Cardboard dust collects in an unused T-slot along each side of a 600 mm aluminium beam, and this part closes it. The slot's mouth is 8 mm wide through a 3 mm lip, opening behind to 16 mm, and end plates close both its ends. It must go in by hand with the axis mounted, stay put under vibration and come out again when the slot is needed; 800 are used a year.

A constant section that must flex suits extruded PVC, simply cut to length.

The face is 9.5 mm wide and 0.8 mm thick, so it covers each edge of the mouth by 0.75 mm. Two legs, 1 mm thick, pass the lip with 0.05 mm of play a side. Behind the 3 mm lip each leg has a barb reaching 0.4 mm past the slot's edge. Below the barb it tapers to the tip, so the strip finds the slot and the legs bend inward under thumb pressure.

At 599 mm it is 1 mm shorter than the beam. PVC grows about 0.6 mm more than aluminium over this length for a 20 °C rise, so it does not push against the end plates and bow out.

The model, in CadQuery:

```python
"""Slot strip."""

import cadquery as cq

BEAM_L = 600
SLOT_W = 8
SLOT_LIP = 3
STRIP_W, STRIP_T, STRIP_LEG, STRIP_BARB, STRIP_L = 9.5, 0.8, 1, 0.4, BEAM_L - 1


def strip_section():
    """The slot strip's section: its face lies on x = 0, its two barbed legs point to +x."""
    out, tip = SLOT_W / 2 - 0.05, SLOT_LIP + 2
    half = [
        (-STRIP_T, STRIP_W / 2),
        (0, STRIP_W / 2),
        (0, out),
        (SLOT_LIP, out),
        (SLOT_LIP + 0.3, out + STRIP_BARB + 0.05),
        (tip, out - 0.4),
        (tip, out - STRIP_LEG),
        (0.2, out - STRIP_LEG),
    ]
    return cq.Workplane("YZ").polyline(half[::-1] + [(x, -y) for x, y in half]).close()


strip = strip_section().extrude(STRIP_L / 2, both=True)

result = strip
```
